Two parallel beams carry the deck of a small load robot, and a mast on their front ends. Along each beam, measured from the wheel axle, three posts 30 mm wide stand under it at 105 mm ahead, 105 mm behind and 300 mm behind, each with an M8 thread in its top. A front cover hangs below from M5 threads at 160 and 250 mm ahead. Cross members 30 mm square join its side, the foremost centred 255 mm ahead. The deck lies flat on top, so nothing may stand above it, and all screws must be reached from there. The worst loads are 785 N anywhere between the posts and, from a push on the mast, a bending moment of 62 N m at the front end. That end has no post under it, as a sensor looks out there. 400 a year.

The moment from the mast decides the section, because it is larger than the deck load's and runs undiminished along the beam, which reaches 167 mm past its last post, to the holes over that post. A 30 x 30 x 2 mm square tube in S235 matches the posts and cross members, and the cross members weld to it face to face.

It is sawn to 587 mm, from 272 mm ahead of the axle to the rear post's back face, and drilled in a jig. At each post the top wall has a 15 mm hole and the bottom wall a 9 mm one. An M8 socket screw drops through the top and clamps only the bottom wall, so the tube isn't crushed and nothing stands above it. The cover's M5 screws go in the same way, through 10 mm and 6.6 mm holes.

The drilled section over the front post is the weakest. There 62 N m gives just under 60 MPa, a quarter of the steel's yield. Between posts, 785 N at mid-span gives about 41 N m in the undrilled tube.

CAD program (FreeCAD, mm):

```python
"""Long beam."""

import FreeCAD as App
import Part
from FreeCAD import Vector

UP = Vector(0, 0, 1)
DOWN = Vector(0, 0, -1)
CLEAR = {3: 3.4, 4: 4.5, 5: 5.5, 6: 6.6, 8: 9}
HANGER_Y = (-250, -160)
TUBE = 30
TUBE_WALL = 2
TUBE_R = 4
POST_Y = (-105, 105, 300)
BEAM_ENDS = (-272, 315)


def drilled(d, points, along, depth):
    return [{"at": p, "along": along, "d": d, "depth": depth} for p in points]


def drill(part, holes):
    """Sinks these holes into the part."""
    lead = 1
    return part.cut([
        Part.makeCylinder(h["d"] / 2, h["depth"] + 2 * lead, h["at"] - h["along"] * lead, h["along"])
        for h in holes
    ])


def rounded_bar(size, radius):
    length = BEAM_ENDS[1] - BEAM_ENDS[0]
    bar = Part.makeBox(size, length, size, Vector(-size / 2, BEAM_ENDS[0], -size / 2))
    return bar.makeFillet(radius, [e for e in bar.Edges if e.BoundBox.YLength > length / 2])


LONG_BEAM_HOLES = drilled(15, [Vector(0, y, TUBE / 2) for y in POST_Y], DOWN, TUBE_WALL) + drilled(CLEAR[8], [Vector(0, y, -TUBE / 2) for y in POST_Y], UP, TUBE_WALL)
LONG_BEAM_HOLES += drilled(10, [Vector(0, y, TUBE / 2) for y in HANGER_Y], DOWN, TUBE_WALL) + drilled(CLEAR[6], [Vector(0, y, -TUBE / 2) for y in HANGER_Y], UP, TUBE_WALL)  # for the front cover's screws

tube = rounded_bar(TUBE, TUBE_R).cut(rounded_bar(TUBE - 2 * TUBE_WALL, TUBE_R - TUBE_WALL))

result = drill(tube, LONG_BEAM_HOLES)
Part.show(result)
```
